- Corner post of a balance's glass weighing chamber. Four of them hold the top frame above the deck, so 80,000 a year are needed.
- Datum: the post's axis and the deck's surface.
- The plastic deck is 4.5 mm thick here and has a 4.3 mm hole on the axis.
- The top frame seats 210.5 mm above the deck, with a 3.4 mm hole on the axis. All four posts must be equally long, or the frame twists.
- A fixed pane ends 5 mm from the axis on the inner side. A sliding door's face passes 5 mm from it on the outer side. Draughts should find little room between them.
- The rear posts stop the side doors, 0.3 kg each, by a pin that strikes them 60.5 mm above the deck.
- The front posts also lead static from the frame to earth.
- In full view, and wiped with 70% ethanol.

Between the pane's end and the door there are 10 mm to fill. A 9 mm round rod fills them with 0.5 mm to spare on each side, so the door slides free and little air gets through.

Stainless steel 304 conducts the static, takes the knock of the door pins and needs no coating that ethanol could attack. The posts are sawn from bar, turned to length and polished. The ends are plain faces 210.5 mm apart, so the length alone sets the height of the frame, and there is no shoulder to get wrong.

The threads match the holes in the neighbours: M4 at the foot, M3 at the top. The foot's thread is 11 mm long. A 14 mm screw through the 4.5 mm deck reaches 9.5 mm in at most, so it clamps before it bottoms. The top thread is 10 mm long. Round the M4 thread 2.5 mm of steel is left. Chamfers of 0.3 mm take the sharp edge off both ends.

The part in build123d (millimetres):

```python
"""Post."""

from build123d import *

UP = (Align.CENTER, Align.CENTER, Align.MIN)
PITCH = {3: 0.5, 4: 0.7, 5: 0.8, 6: 1}
DECK_Z = 85
POST_D = 9
POST_TOP = 295.5
POST_L = POST_TOP - DECK_Z


def tapped(at, along, d, length):
    """A blind tapped hole, drilled three pitches past its thread."""
    core, depth = (d - PITCH[d]) / 2, length + 3 * PITCH[d]
    return Plane(at, z_dir=along) * turned([(0, 0), (d / 2, 0), (d / 2, length), (core, length), (core, depth), (0, depth + 0.6 * core)])


def turned(profile):
    """Radius and height, revolved about z."""
    with BuildPart() as part:
        with BuildSketch(Plane.XZ):
            Polygon(*profile, align=None)
        revolve(axis=Axis.Z)
    return part.part


POST_TAPS = ((4, 11), (3, 10))  # thread and its length at the foot and at the top

with BuildPart() as post:
    Cylinder(POST_D / 2, POST_L, align=UP)
    chamfer(post.edges().filter_by(GeomType.CIRCLE), 0.3)
    add([tapped((0, 0, 0), (0, 0, 1), *POST_TAPS[0]), tapped((0, 0, POST_L), (0, 0, -1), *POST_TAPS[1])], mode=Mode.SUBTRACT)

result = post.part
```
